A cable panel, 146 x 96 mm, closes a 122 x 72 mm window in the middle of its place on a printed electronics box, and the joint must keep out snow and meltwater. Six screws hold it, 6 mm inside the panel's edges: one at each corner and one in the middle of each long side. Round every screw a raised stop, 6 mm across, holds the panel exactly 1 mm off the box. The screws are self-tapping in plastic and shouldn't have to pull hard. Three are needed a year, for use at -20 °C.

The stops fix the gap at 1 mm, so the choice left is how far to squeeze. Closed-cell foam 1.5 mm thick is squeezed by a third: enough to follow a printed surface, and soft enough for screws in plastic.

The gasket has the panel's outline and is glued to it, so it comes off with the panel. Its rim is 7 mm wide, which keeps the inner edge 5 mm back from the window.

The screws stand 6 mm from the edge, almost at the rim's inner side, so the rim widens there into 11 mm pads with 6.5 mm holes that clear the stops. At least 2.25 mm of foam remains round each hole, and water that creeps along a screw stays outside the box. Laser cutting makes the ring in one piece, without joints.

CAD program (build123d, mm):

```python
"""Panel gasket."""

from build123d import *

CUT = Mode.SUBTRACT
GASKET_T = 1.5
LAND = 7
LID_BOSS = 15
PANEL_W = 146
PANEL_H = 96
PANEL_SCREWS = [(a * (PANEL_W / 2 - 6), b * (PANEL_H / 2 - 6)) for a in (-1, 0, 1) for b in (-1, 1)]


def bosses(points, d, start, end, plane=Plane.XY, mode=Mode.ADD):
    """Cylinders at points of a plane, from start to end along its normal."""
    with Locations(*[plane.location * Pos(x, y, (start + end) / 2) for x, y in points]):
        Cylinder(d / 2, abs(end - start), mode=mode)


def holes(points, d, start=-500, end=500, plane=Plane.XY):
    bosses(points, d, start, end, plane, CUT)


def prism(sketch, start, end, plane=Plane.XY, mode=Mode.ADD):
    """A sketch extruded from start to end along the plane's normal."""
    return extrude(plane.offset(start) * sketch, end - start, dir=plane.z_dir, mode=mode)


def outline(points, r=0):
    with BuildSketch(mode=Mode.PRIVATE) as sketch:
        Polygon(*points, align=None)
        if r:
            fillet(sketch.vertices(), r)
    return sketch.sketch


def rectangle(w, h, r=0, x=0, y=0):
    return outline([(x - w / 2, y - h / 2), (x + w / 2, y - h / 2), (x + w / 2, y + h / 2), (x - w / 2, y + h / 2)], r)


def mouth(width, height, screws, x=0, y=0, boss=LID_BOSS):
    """The opening inside a gasket's land and the bosses of its screws."""
    with BuildSketch(mode=Mode.PRIVATE) as opening:
        add(rectangle(width - 2 * LAND, height - 2 * LAND, 0, x, y))
        for screw in screws:
            add(rectangle(boss, boss, 4, *screw), mode=CUT)
    return opening.sketch


with BuildPart() as gasket:
    prism(rectangle(PANEL_W, PANEL_H, 3), 0, GASKET_T)
    prism(mouth(PANEL_W, PANEL_H, PANEL_SCREWS, boss=11), 0, GASKET_T, mode=CUT)
    holes(PANEL_SCREWS, 6.5)

result = gasket.part
```
